We need the upright that joins a grab paddle's top bar to the arm above it, and works as the inner flange of the arm's leg.

Datum: the axis of the top bar, a horizontal tube of 76.1. The arm is a 40 mm plate. Its shoulder, square to the upright, lies 547 above the datum. Its leg runs down behind the upright, with its edge 38 behind the upright's axis. Where shoulder and leg meet, the plate has an inner corner radius of 50 that must stay. The bales' film touches the front, up to 38 from the axis.

The squeeze tries to open the arm and pulls the upright with up to 160 kN along its length. Arm and bar can be welded to. 100 a year, painted.

A round tube of 76.1 fills the depth between film and leg and has no edge to cut the film. In S355 with a wall of 12.5 it has 2,500 mm² of section.

Below, a notch of 76.2 seats it on the top bar, with the end kept 20 from that bar's axis so that no feather edge is left. Above, it is sawn square and butts on the shoulder. There the front wall is ground to a vee, welded right through and dressed flush to spare the film.

The arm's round corner would hold the tube off the leg. A slot in the back of the upper end clears it, 42 wide for the 40 plate and 52 deep for the radius of 50. The slot is milled through that one wall only, so the film still meets a whole tube in front. It leaves about 1,920 mm², and 160 kN then gives 83 MPa in the tube.

The joint above needs more than the butt. The shoulder is only 40 wide and meets just the front wall, on about 540 mm², which alone would bear 160 kN at 294 MPa. So the upright must also be welded to the arm's two faces across its end, along both sides of the slot, and on down both sides of the leg. Across the end, about half of the fillet spans the open bore and only seals it. What lies on the tube's wall there and along the slot is about 170 mm. With a leg of 8 it adds 960 mm² of throat and brings the joint to about 107 MPa, with the welds down the leg not counted.

CAD program (FreeCAD, mm):

```python
"""Long upright. Its upper end is slotted on the -y side, over the arm's round corner."""

import FreeCAD as App
import Part
from FreeCAD import Vector

ARM_T = 40
ARM_ROOT_R = 50  # the leg's inner corner, which lies in a slot of the long upright
TUBE_D, TUBE_WALL = 76.1, 12.5  # the top bar is of the same tube
UPRIGHT_TOP = -239
TOP_RUNG = -786
UPRIGHT_L = UPRIGHT_TOP - TOP_RUNG  # butts on the arm's shoulder
UPRIGHT_SLOT_W, UPRIGHT_SLOT_L = ARM_T + 2, ARM_ROOT_R + 2
COPE_D = 76.2  # hole saw for the saddles on the paddle tubes
COPE_EAR = 20


def coped_tube(length):
    """Along x, from the axis of the paddle tube that it sits on to its square end."""
    start, axis = Vector(COPE_EAR, 0, 0), Vector(1, 0, 0)
    outer = Part.makeCylinder(TUBE_D / 2, length - COPE_EAR, start, axis)
    bore = Part.makeCylinder(TUBE_D / 2 - TUBE_WALL, length - COPE_EAR, start, axis)
    cope = Part.makeCylinder(COPE_D / 2, 2 * TUBE_D, Vector(0, 0, -TUBE_D))
    cope.rotate(Vector(0, 0, 0), Vector(0, 0, 1), 180)  # keeps the seam out of the saddle
    return outer.cut(bore).cut(cope)


def slot_cutter():
    r = UPRIGHT_SLOT_W / 2
    x_round = UPRIGHT_L - UPRIGHT_SLOT_L + r  # centre of the slot's round end
    x_open = UPRIGHT_L + r
    profile = Part.Wire([
        Part.LineSegment(Vector(x_open, 0, r), Vector(x_round, 0, r)).toShape(),
        Part.Arc(Vector(x_round, 0, r), Vector(x_round - r, 0, 0), Vector(x_round, 0, -r)).toShape(),
        Part.LineSegment(Vector(x_round, 0, -r), Vector(x_open, 0, -r)).toShape(),
        Part.LineSegment(Vector(x_open, 0, -r), Vector(x_open, 0, r)).toShape(),
    ])
    return Part.Face(profile).extrude(Vector(0, -TUBE_D, 0))


upright = coped_tube(UPRIGHT_L).cut(slot_cutter()).removeSplitter()

result = upright
Part.show(result)
```
